This ring seals the window of a fillable pressure gauge and keeps it centred. Heights count from the window's underside.

- Window: 106 mm across, 4 mm thick.
- Case rim: flat land at -3.0 mm, from radius 50.9 to 52.5; inside that it curves down into the case mouth, radius 48.8.
- Bezel: bore radius 54.9. At its foot, 8.1 mm and more below the window, four lugs reach in to radius 53.9. It bears on the window's front and is closed by a hand twist, so the gasket's push should stay near 200 N.
- View: keep clear inside radius 47.
- Water jets outside, air or glycerine inside, -60 to +60 °C.
- The gauge is opened every two years and the gasket is used again.
- 60,000 a year.

A flat ring squeezed over its full width would take too much force for a hand twist, so one narrow rib does the sealing. It is centred on the rim's land at radius 51.7 and tapers from 1.8 to 0.8 mm wide.

From rib foot to window the free height is 3.8 mm. Closing takes it to 3.0 mm, a 21% squeeze. In silicone of 40 Shore A I estimate a push of 180 N, or 0.55 N per mm of rib, still to be tested.

A wall 1.6 mm thick stands round the window's edge, 0.3 mm inside the bezel, and centres it. It ends 1.25 mm below the window's front, so the bezel presses only on the window. An inner lip hangs into the case mouth.

The wall's outside, at radius 54.6, stands 0.7 mm further out than the tips of the bezel's lugs, which would catch a plain round wall as the bezel is pushed on. So four recesses, 11 mm wide and 90 degrees apart, cut the wall and web back to flats 53.6 mm from the axis. They clear the lugs by 0.3 mm and leave at least 0.6 mm of wall round the window; between them the full wall still centres it. The gasket is laid on the rim with its recesses in line with the case's notches and the window is set in it. The bezel is then pushed straight on and twisted shut.

Silicone stays elastic in the cold and suits repeated closing. The mould parts under the web, away from the rib.

CAD program (build123d, mm):

```python
"""Window gasket. 40 Shore A, drawn free: about 180 N squeeze its rib by a fifth between case rim and window. Its wall centres the window in the bezel."""

from build123d import *

RIM_Z = 39.5
WINDOW_Z, WINDOW_T, GASKET_R = 42.5, 4, 47.5  # window thickness
WINDOW_R = 53
RIB_R = 51.7
GASKET_WEB = 1
RIM_SQUEEZE = 0.55
SEAL_SQUEEZE = 0.25
RECESS_R, RECESS_W, RECESS_ANGLE = 53.6, 11, 33  # in line with the case's notches, to let the bezel's lugs past the wall


def turned(*points):
    """Revolves (radius, z) points about Z."""
    with BuildPart() as body:
        with BuildSketch(Plane.XZ):
            Polygon(*points, align=None)
        revolve(axis=Axis.Z)
    return body.part


foot, web, outer = RIM_Z - RIM_SQUEEZE - WINDOW_Z, SEAL_SQUEEZE - GASKET_WEB, WINDOW_R + 1.6
rib = [(RIB_R - 0.9, web), (RIB_R - 0.4, foot), (RIB_R + 0.4, foot), (RIB_R + 0.9, web)]

with BuildPart() as gasket:
    add(turned((GASKET_R, foot), (GASKET_R + GASKET_WEB, foot), (GASKET_R + GASKET_WEB, web), *rib, (outer, web),
               (outer, WINDOW_T - 1), (WINDOW_R, WINDOW_T - 1), (WINDOW_R, SEAL_SQUEEZE), (GASKET_R, SEAL_SQUEEZE)))
    with PolarLocations(RECESS_R, 4, start_angle=RECESS_ANGLE):
        Box(5, RECESS_W, 4 * WINDOW_T, align=(Align.MIN, Align.CENTER, Align.CENTER), mode=Mode.SUBTRACT)

result = gasket.part
```
